Design the soft lining that seals a DN80 butterfly valve against its disc, its stem and both pipe flanges, in water and glycol at -20 to 120 °C, tight at 17.6 bar either way. From the crossing of pipe and stem axes: it is formed on a stiff ring of 86 mm bore, 98.1 mm outside and 40 mm width, with outer rebates 94 mm across and 5 mm wide at the ends and two 18 mm stem holes; the ring is pressed into a 98 mm bore in a 46 mm long body, between flanges of 82.5 mm bore that may sit 3.5 mm off centre. The disc's rim is a 79 mm ball, its 23 mm hub ends flat at ±37.5 mm, and a 14 mm stem turns through it. Yearly need: 10,000.

EPDM suits hot water and glycol, and compression moulding forms it straight onto the ring. Each seal is set by its squeeze:

- **Rim:** a 77.6 mm band, 10 mm wide, gives 0.7 mm on 4.2 mm of rubber, or 17%. Cones open to 80 mm at the mouths, so the disc rides in and the cores draw out.
- **Flanges:** 48 mm overall puts 1 mm on 4 mm at each face. The flat runs from 87.5 to 96 mm across, so a flange bore 3.5 mm off centre still leaves over 3 mm covered.
- **Hub:** 25 mm flats at ±36.5 mm are pressed in by 1 mm. Their slopes run out into the wall.
- **Stem:** 13.2 mm holes grip the 14 mm stem.

The sleeves in the ring's holes stop at 46.5 mm. Beyond that the holes stay bare, so stepped mould pins can locate the ring. Two beads, 98.7 mm across, stand on the rubber in the rebates and grip the body when the ring shrinks in the cold.

The part in OpenSCAD (millimetres):

```openscad
// Seat.

$fn = 96;
REVOLVE_FN = 180;
eps = 0.01;

BORE_D = 98;
LEAD_IN = 0.5;
SMALL_R = 1;

// proud of both faces: it is the flange gasket
SEAT_W = 48;
SEAT_MOUTH_D = 80;
SEAT_LIP_R = 4;
SEAT_EDGE_R = 1;

// the band on which the disc seals
BAND_D = 77.6;
BAND_W = 10;

// flats that seal on the hub's ends; their slopes run out in the wall
LAND_Z = 36.5;
LAND_D = 25;
LAND_FOOT_D = 46;
LAND_H = 5;

// grips the stem; further out the ring's holes stay bare for the mould's pins
SEAT_HOLE_D = 13.2;
SLEEVE_END = 46.5;

// two rubber beads grip the bore when the ring shrinks in the cold
BEAD_D = 98.7;
BEAD_R = 0.8;
BEAD_Y = 17.5;

BACK_ID = 86;
BACK_W = 40;
BACK_PRESS = 0.1;
BACK_HOLE_D = 18;

// rebates that key the rubber
BACK_STEP_D = 94;
BACK_STEP_W = 5;
BACK_DRAFT = 1;

module revolve_y() {
    rotate([-90, 0, 0])
        rotate_extrude($fn = REVOLVE_FN)
            children();
}

module backing_section() {
    half = BACK_W / 2;
    shoulder = half - BACK_STEP_W;
    lean = tan(BACK_DRAFT);
    outer = (BORE_D + BACK_PRESS) / 2;
    tip_y = half - SMALL_R;
    tip_inset = SMALL_R / cos(BACK_DRAFT);

    // drafted core with rounded ends
    hull() {
        polygon([
            [BACK_ID / 2, 0],
            [BACK_STEP_D / 2, -shoulder],
            [BACK_STEP_D / 2, shoulder]
        ]);
        for (side = [-1, 1]) {
            translate([BACK_ID / 2 + tip_y * lean + tip_inset, side * tip_y])
                circle(SMALL_R, $fn = 24);
            translate([BACK_STEP_D / 2 - (tip_y - shoulder) * lean - tip_inset, side * tip_y])
                circle(SMALL_R, $fn = 24);
        }
    }

    // full-diameter middle with its lead-in chamfers
    polygon([
        [BACK_ID / 2 + SMALL_R, -shoulder],
        [outer - LEAD_IN, -shoulder],
        [outer, -shoulder + LEAD_IN],
        [outer, shoulder - LEAD_IN],
        [outer - LEAD_IN, shoulder],
        [BACK_ID / 2 + SMALL_R, shoulder]
    ]);
}

module backing_ring() {
    difference() {
        revolve_y() backing_section();
        cylinder(d = BACK_HOLE_D, h = BEAD_D + 2 * eps, center = true);
    }
}

module cartridge_section() {
    slope = (SEAT_MOUTH_D - BAND_D) / (SEAT_W - BAND_W);
    lip_y = SEAT_W / 2 - SEAT_LIP_R;
    lip_x = BAND_D / 2 + (lip_y - BAND_W / 2) * slope + SEAT_LIP_R / cos(atan(slope));

    hull() {
        translate([BAND_D / 2, -BAND_W / 2])
            square([(BORE_D - BAND_D) / 2, BAND_W]);
        for (side = [-1, 1]) {
            translate([lip_x, side * lip_y])
                circle(SEAT_LIP_R, $fn = 48);
            translate([BORE_D / 2 - SEAT_EDGE_R, side * (SEAT_W / 2 - SEAT_EDGE_R)])
                circle(SEAT_EDGE_R, $fn = 24);
        }
    }
    for (side = [-1, 1])
        translate([BEAD_D / 2 - BEAD_R, side * BEAD_Y])
            circle(BEAD_R, $fn = 24);
}

// Seat and backing ring as one.
module cartridge() {
    difference() {
        union() {
            revolve_y() cartridge_section();
            for (side = [0, 1])
                mirror([0, 0, side])
                    translate([0, 0, LAND_Z])
                        cylinder(d1 = LAND_D, d2 = LAND_FOOT_D, h = LAND_H);
        }
        cylinder(d = SEAT_HOLE_D, h = BEAD_D + 2 * eps, center = true);
        for (side = [0, 1])
            mirror([0, 0, side])
                translate([0, 0, SLEEVE_END])
                    cylinder(d = BACK_HOLE_D + 2 * eps, h = BEAD_D / 2 - SLEEVE_END + eps);
    }
}

difference() {
    cartridge();
    backing_ring();
}
```
